Our fuel and hydraulic tanks each need a cleaning opening in the top, and this part is its rim. The tank's top is flat steel sheet, 6 thick, with a round opening of 200.

The bought cover is a disc of 290 and 8 thick. It has a flat seal and six holes of 9, evenly spaced on a circle of 244, for M8 bolts 25 long. It carries a level sender and a return port, so it comes off at service and must seal again each time. The sheet is too thin to hold a thread or to stay flat under the seal.

Oil, diesel, rain and dirt lie on the tank's top, and none of it may run in when the cover is off. We need 800 a year.

What the thin sheet lacks is thread depth and a stiff, flat face. A ring of S355 plate, 20 thick and welded on the tank, gives both. The weld runs all round the rim and all round the bore: the bolt holes go through to the sheet, and with the bore's seam open, oil would creep under the ring and up past the bolts.

The bolts reach 25 − 8 = 17 into it, about twice their diameter, and end 3 short of the sheet. The six M8 threads are cut in the ring itself, with 18 of steel left towards the bore and 19 towards the rim, so the seal has an unbroken land on both sides of the bolts.

The outside is 290, as the cover's, and the bore 200, as the opening's, so no ledge catches dirt inside. The seal face stands 20 above the tank's top, which keeps puddles out while the tank is open. A turned or forged flange would do no more here. A flat ring comes off the cutting table with its bore, needs only its six holes drilled 6.8 and tapped, and costs little.

The part in CadQuery (millimetres):

```python
"""Manhole ring."""

import math
import cadquery as cq


def polar(r, angle):
    return r * math.cos(math.radians(angle)), r * math.sin(math.radians(angle))


def circle_of(count, r, start=0):
    return [polar(r, start + 360 * k / count) for k in range(count)]


TANK_PAD_T = 20
MANHOLE_D = 200
MANHOLE_RIM = 290
MANHOLE_BOLTS = circle_of(6, 122)

result = (
    cq.Workplane("XY")
    .circle(MANHOLE_RIM / 2)
    .circle(MANHOLE_D / 2)
    .pushPoints(MANHOLE_BOLTS)
    .circle(8 / 2)
    .extrude(-TANK_PAD_T)
)
```
